Please design the seal between a drone's nose bay, a plastic tub with electronics inside, and the flat underside of the frame it hangs from. The joint sees rain, spray mist and daily hosing, and is opened for service.

Datum: the aircraft's centre line for x, its middle for y. The tub's rim is 2.2 mm wide and its outside measures x ±100, y 97 to 181, with 16 mm corners. Four screw ears, 13 mm across, stand at (±105, 118) and (±105, 160). On each ear a round stop, 7 mm across, holds the rim exactly 2 mm from the frame. The screws pass through the stops. 10,000 a year.

The stops fix the gap at 2 mm, so the seal only has to fill it with steady pressure. The foam must be closed-cell, as open cells would let the water through. At 3 mm thick it is squeezed by a third, which takes up an uneven moulded rim without bending it between the screws.

The band is 3.5 mm wide on a 2.2 mm rim. It overhangs 0.5 mm outside and 0.8 mm inside, so a slightly misplaced gasket still covers the rim. At each ear a 14 mm disc with a 7 mm hole fits round the stop. The four stops thus locate the gasket at its two ends while the tub is lifted into place, but not along the front and back. There the band runs straight for 169 mm. Plain foam would have nothing to hold it, and 0.14 mm of slack would let it bow by 3 mm, right off the rim. So the sheet has adhesive on one face, and the gasket is stuck to the tub's rim: its holes go over the stops first, then the long runs are pressed down along the rim. Its other face is bare, so it lets go of the frame and comes down with the tub for service. The shape is flat and the same through its thickness, so a steel-rule die cuts it from sheet in one stroke.

The model, in CadQuery:

```python
"""Bay gasket, of closed-cell foam with adhesive on its lower face, for the tub's rim."""

import cadquery as cq

FRAME_WALL = 3
EAR_D = 11
GASKET_FREE = 3
STOP_D = 7
BAY_X = 100
BAY_Y0 = 97
BAY_Y1 = 181
BAY_R = 16
BAY_EARS = [(x, y) for x in (-105, 105) for y in (118, 160)]


def rounded(inset=0):
    """The bay's round-cornered outline, moved inward and extruded to the gasket's thickness."""
    return (
        cq.Workplane("XY", origin=(0, (BAY_Y0 + BAY_Y1) / 2, 0))
        .rect(2 * (BAY_X + 0.5 - inset), BAY_Y1 - BAY_Y0 + 1 - 2 * inset)
        .extrude(GASKET_FREE)
        .edges("|Z")
        .fillet(BAY_R - inset)
    )


def discs(diameter, centres):
    return cq.Workplane("XY").pushPoints(centres).circle(diameter / 2).extrude(GASKET_FREE)


result = (
    rounded()
    .union(discs(EAR_D + 3, BAY_EARS))
    .cut(rounded(FRAME_WALL + 0.5))
    .cut(discs(STOP_D, BAY_EARS))
)
```
